Please design the lid of a cutting head, which also carries its air cylinder. Datum: the knife's axis and the lid's underside; x points away from the gantry.

The lid stands on the end of a plate 12.7 mm thick, centred at x = -39.65, with M4 threads at y = ±50 and 3 mm dowels at y = ±18. The cylinder hangs on the axis, 8 mm below, by four M5 screws from beneath on a 25.5 mm square; it pushes down with up to 105 N. A brass sleeve with an M24 x 1.5 thread passes through the lid on the axis. It is turned by hand to set the depth, and must stay where it is left. Its 94 mm dial turns over a 0.8 mm label, 10.8 mm above the datum at its lowest.

Guide wheels run at x = -70, 4 mm under the lid, beside an opening that ends at x = -90; keep fingers out of both. 300 a year.

The lid is milled from 9.53 mm aluminium plate. With the label on it, the dial still clears by 0.5 mm.

When the cylinder pushes down, the lid is lifted 46 mm in front of the supporting plate's rear edge. The two M4 screws have a lever of only 6.35 mm, so they share 105 x 46 / 6.35 = 760 N, which they carry easily. Their heads are countersunk, because the label lies above. Dowels set the lid's place.

The M24 x 1.5 thread is cut straight into the plate and has about six turns. To hold the setting, an M4 hole runs in from the front edge to the thread, for a set screw with a nylon tip. It passes between the cylinder's tapped M5 holes.

The front is round, with a radius of 62.5 mm. At the back the lid runs on to x = -107, over the wheels and past the opening. That keeps fingers out from above only: at the sides and the back the lid stands 22 mm above the gantry's cover and 27 mm above the beam that the wheels run on, so under the bare lid a finger can still reach them. The lid therefore has four M3 threads, 6 mm deep, at half the height of its edge: one in each side at x = -60, and two in the back at y = ±20. They hold a guard of sheet bent round these three edges, which reaches 22 mm below the lid over the beam and 18 mm over the cover; that leaves gaps of less than 5 mm. The guard is a piece of its own, which I ask of the designer of the head's sheet cover: it runs from the supporting plate on one side, round the back, to the same plate on the other. The machine mustn't run without it. The gantry's cover comes out from under the lid only with one end lifted, so the guard must come off first, and its screws are reached from outside.

The part in CadQuery (millimetres):

```python
"""Top plate. The knife's axis is x = y = 0; the plate's underside lies at z = TOP_Z (180.47), not at 0."""

import cadquery as cq

PLATE = 9.53                                    # 3/8 inch plate
CLEAR = {2: 2.4, 3: 3.4, 4: 4.5, 5: 5.5, 6: 6.6}
SLIP = 0.02
RAM_HOLES = 25.5
WHEEL_W = 11
WHEEL_SPACER = 18.5
TOOL_X = 70
BACK_T = 12.7
BACK_X = WHEEL_W / 2 + WHEEL_SPACER - TOOL_X
HEAD_CENTRE = -14
HEAD_R = 62.5
HEAD_TOP = 190
TOP_Z = HEAD_TOP - PLATE
WING_X = -107
WING_R = 30
DOWEL_D = 3
SLEEVE_THREAD = 24
SIDES = (-1, 1)

TOP_SCREWS, TOP_DOWELS = ([(BACK_X + BACK_T / 2, side * y) for side in SIDES] for y in (50, 18))
MID_Z = TOP_Z + PLATE / 2

TOP = cq.Workplane("XY", origin=(0, 0, HEAD_TOP))
DRAG_SCREW = cq.Workplane("YZ", origin=(HEAD_CENTRE + HEAD_R, 0, MID_Z))
EDGE_SCREWS = [     # they hold the finger guard
    (cq.Workplane("XZ", origin=(-60, -HEAD_R, MID_Z)), [(0, 0)]),
    (cq.Workplane("ZX", origin=(-60, HEAD_R, MID_Z)), [(0, 0)]),
    (cq.Workplane("ZY", origin=(WING_X, 0, MID_Z)), [(0, side * 20) for side in SIDES]),
]

plate = (
    cq.Workplane("XY", origin=(0, 0, TOP_Z))
    .moveTo(HEAD_CENTRE, HEAD_R)
    .lineTo(WING_X, HEAD_R)
    .lineTo(WING_X, -HEAD_R)
    .lineTo(HEAD_CENTRE, -HEAD_R)
    .threePointArc((HEAD_CENTRE + HEAD_R, 0), (HEAD_CENTRE, HEAD_R))
    .close()
    .extrude(PLATE)
    .edges("|Z").edges("<X").fillet(WING_R)
)

plate = plate.copyWorkplane(TOP).pushPoints([(0, 0)]).hole(SLEEVE_THREAD)
# For ISO 10642 heads.
plate = plate.copyWorkplane(TOP).pushPoints(TOP_SCREWS).cskHole(CLEAR[4], 2 * 1.12 * 4, 90)
plate = plate.copyWorkplane(TOP).rarray(RAM_HOLES, RAM_HOLES, 2, 2).hole(5)
plate = plate.copyWorkplane(TOP).pushPoints(TOP_DOWELS).hole(DOWEL_D + SLIP)

plate = (
    plate.copyWorkplane(DRAG_SCREW)
    .pushPoints([(0, 0)])
    .cboreHole(4, CLEAR[4], HEAD_CENTRE + HEAD_R - SLEEVE_THREAD / 2 - 10, HEAD_CENTRE + HEAD_R)
)

for face, places in EDGE_SCREWS:
    # M3, their core holes three pitches deeper
    plate = plate.copyWorkplane(face).pushPoints(places).cboreHole(2.5, 3, 6, 7.5)

result = plate
```
